- **Job:** closes the cell bay of a child's hand control from below. It is opened with one finger and no tool, again and again; 100,000 a year.
- **Datum:** centre of the control's outline, at its underside; y toward the buttons, z up.
- **Case above:** rim at z 5, outline 32.5 × 78 mm with 5 mm corners, walls 1.4 mm.
- **Fixed cover beside it:** same outline, starting at y 20, with a floor 1.4 mm thick. This end of the lid must be held there without a screw.
- **Catch point:** a ledge in the case's end wall at z 9.2, its inner edge at y −38.0. A 4 mm wide gap below the ledge opens to the outside.
- **Cells:** two AA, undersides at z 1.65, or at z 1.55 with the thickest cells (14.5 mm).
- **Behind the catch point:** a rib of the case that holds the cells' ends, its near face at y −35.9. A metal clip on it, at y −36.0, reaches up only to z 6.3.
- **Handling:** drops from a table, and pressing hard on the catch, must not break it.

A lid that opens with one finger needs a hinge-like end and a spring end. At the cover, two ears, 1.3 mm wide, reach 2 mm over its floor. The lid hooks in there and swings shut.

At the other end stands a sprung arm, 4.8 mm wide, 0.9 mm thick at the top and about 8 mm long. Its two barbs overlap the ledge by 0.5 mm. Bending it that far strains the root by 1.5 × 1.05 × 0.5 / 8² = 1.2%, which ABS stands repeatedly. A nose between the barbs comes out through the gap, where the finger presses it. The parts behind the arm stop it after about half as much bend again.

The lid is a shallow ABS moulding with 1.4 mm walls, so its floor just clears the cells. It is open round the arm. That lets the arm bend, and lets the mould's steel reach under the barbs without a slide. Lips in its two corners locate the case.

CAD program (CadQuery, mm):

```python
"""Box lid. Its ears are hooked over the cover's floor, and it is swung shut."""

from math import radians, sqrt, tan
import cadquery as cq

LEAD_IN = 0.3
DRAFT = 1
RIB_DRAFT = 0.5
BOX_W, BOX_L, BOX_R, BOX_EDGE, BOX_WALL = 32.5, 78, 5, 2.5, 1.4
BOX_SEAM = 5
CASE_DRAFT = 2
BOX_PLAY = 0.15
LID_END = 20  # the bottom is parted here: a screwed cover under the switch, and a lid over the cells
EAR_X, EAR_W, EAR_TOP, EAR_REACH, EAR_ROOT = 12.4, 1.3, 3.3, 2, 3.5  # two ears of the lid lie on the cover's floor
CATCH_W, CATCH_T, CATCH_TAPER, CATCH_ROOT, CATCH_SLIT = 4.8, 0.9, 0.15, 0.4, 1  # 8 mm long, it is strained 1.2% to open, and 1.8% at its stop
CATCH_Z = 9.4
CATCH_TOP = 11.2
CATCH_BARB = 0.5
NOSE_W, NOSE_Z, NOSE_H, NOSE_OUT = 3.4, 7, 1.6, 0.9  # the finger presses the nose, which stands out beyond the pad
CATCH_PAD_T = 0.4  # a pad round the catch makes the case's end wall this much thicker
CATCH_RELIEF = 0.5
LIP_T, LIP_H = 1, 1.6


def tand(angle):
    return tan(radians(angle))


def box_outline(inset):
    return cq.Sketch().rect(BOX_W - 2 * inset, BOX_L - 2 * inset).vertices().fillet(BOX_R - inset)


def lid_body(inset):
    height = BOX_SEAM - inset
    floor = box_outline(inset + height * tand(DRAFT))
    seam = box_outline(inset).moved(cq.Location((0, 0, height)))
    return (
        cq.Workplane("XY", origin=(0, 0, inset))
        .placeSketch(floor, seam)
        .loft()
        .faces("<Z")
        .edges()
        .fillet(BOX_EDGE - inset)
    )


def end_wall(z, inset):
    """Where the tail wall lies at that height, inset from its outside."""
    return -BOX_L / 2 + inset + (z - BOX_SEAM) * tand(CASE_DRAFT)


def catch_face():
    """The outside of the catch's arm."""
    return end_wall(CATCH_Z, BOX_WALL - CATCH_RELIEF) + BOX_PLAY


def catch_opening():
    """The lid's wall is open round the arm, so that it can bend and its head needs no slide"""
    spread = 2 * CATCH_Z * tand(RIB_DRAFT)
    inside = catch_face() + CATCH_T + CATCH_TAPER + BOX_PLAY
    return (
        cq.Workplane("XY", origin=(0, inside - BOX_R / 2, 0))
        .rect(CATCH_W + 2 * CATCH_SLIT + spread, BOX_R + spread)
        .extrude(CATCH_Z, taper=RIB_DRAFT)
    )


def catch_arm():
    """A tapered arm whose head has a barb on each side of the nose. The cell rib behind it is its stop."""
    face, back = catch_face(), catch_face() + CATCH_T
    barb, nose = face - BOX_PLAY - CATCH_BARB, end_wall(NOSE_Z, -CATCH_PAD_T) - NOSE_OUT
    lean, head_w = CATCH_Z * tand(RIB_DRAFT), CATCH_W + 2 * CATCH_SLIT - 4 * BOX_PLAY
    root = back + CATCH_TAPER + CATCH_ROOT
    profiles = [
        (CATCH_W, [(face - lean, 0), (root, 0), (root, BOX_WALL), (back + CATCH_TAPER, BOX_WALL + CATCH_ROOT), (back, CATCH_Z), (face, CATCH_Z)]),
        (head_w, [(barb, CATCH_Z), (back, CATCH_Z), (back, CATCH_TOP), (face, CATCH_TOP), (barb, CATCH_Z + 0.4)]),
        (NOSE_W, [(nose, NOSE_Z), (face + lean, NOSE_Z), (face + lean, CATCH_TOP), (face, CATCH_TOP), (nose, NOSE_Z + NOSE_H)])]
    arm = cq.Workplane("YZ")
    for width, corners in profiles:
        arm = arm.polyline(corners).close().extrude(width / 2, both=True)
        arm = cq.Workplane("YZ").newObject(arm.vals()) if False else arm
    return arm


def corner_arc(z, outer, inner, short=0.0):
    """What lies between two insets from the box's outline, in a corner of its tail."""
    r_out, r_in = BOX_R - outer, BOX_R - inner
    end_out, end_in = sqrt(r_out**2 - short**2), sqrt(r_in**2 - short**2)
    return (
        cq.Workplane("XY", origin=(BOX_W / 2 - BOX_R, BOX_R - BOX_L / 2, z))
        .moveTo(short, -end_in)
        .lineTo(short, -end_out)
        .threePointArc((r_out / sqrt(2), -r_out / sqrt(2)), (end_out, -short))
        .lineTo(end_in, -short)
        .threePointArc((r_in / sqrt(2), -r_in / sqrt(2)), (short, -end_in))
        .close()
    )


def bottom_shell():
    """Lid and cover as one, with a lip in each corner of the tail that locates the case"""
    lip = BOX_WALL + BOX_PLAY
    corner = (
        corner_arc(LIP_T, LIP_T, lip + LIP_T + 0.1)
        .extrude(BOX_SEAM - LIP_T, taper=DRAFT)
        .union(corner_arc(BOX_SEAM, lip, lip + LIP_T, 0.1).extrude(LIP_H))
    )
    return lid_body(0).cut(lid_body(BOX_WALL)).union(corner).union(corner.mirror("YZ"))


edge, under, tip = LID_END - BOX_PLAY, BOX_WALL + BOX_PLAY, LID_END + EAR_REACH
beyond = cq.Workplane("XY").box(BOX_W, 2 * BOX_L, BOX_SEAM, centered=(True, True, False)).cut(lid_body(0))
cover = cq.Workplane("XY", origin=(0, edge, 0)).box(2 * BOX_W, BOX_L, BOX_L, centered=(True, False, True))

lid = bottom_shell().cut(cover)
for s in (-1, 1):
    ear = (
        cq.Workplane("YZ", origin=(s * (EAR_X + EAR_W / 2), 0, 0))
        .polyline([(edge - EAR_ROOT, BOX_WALL / 2), (edge, BOX_WALL / 2), (edge, under), (tip - 2 * LEAD_IN, under), (tip, under + 2 * LEAD_IN),
                   (tip, EAR_TOP), (edge - EAR_ROOT / 2, EAR_TOP), (edge - EAR_ROOT, BOX_WALL)])
        .close()
        .extrude(EAR_W / 2, both=True)
    )
    lid = lid.union(ear)
lid = lid.cut(catch_opening()).union(catch_arm().cut(beyond))

result = lid
```
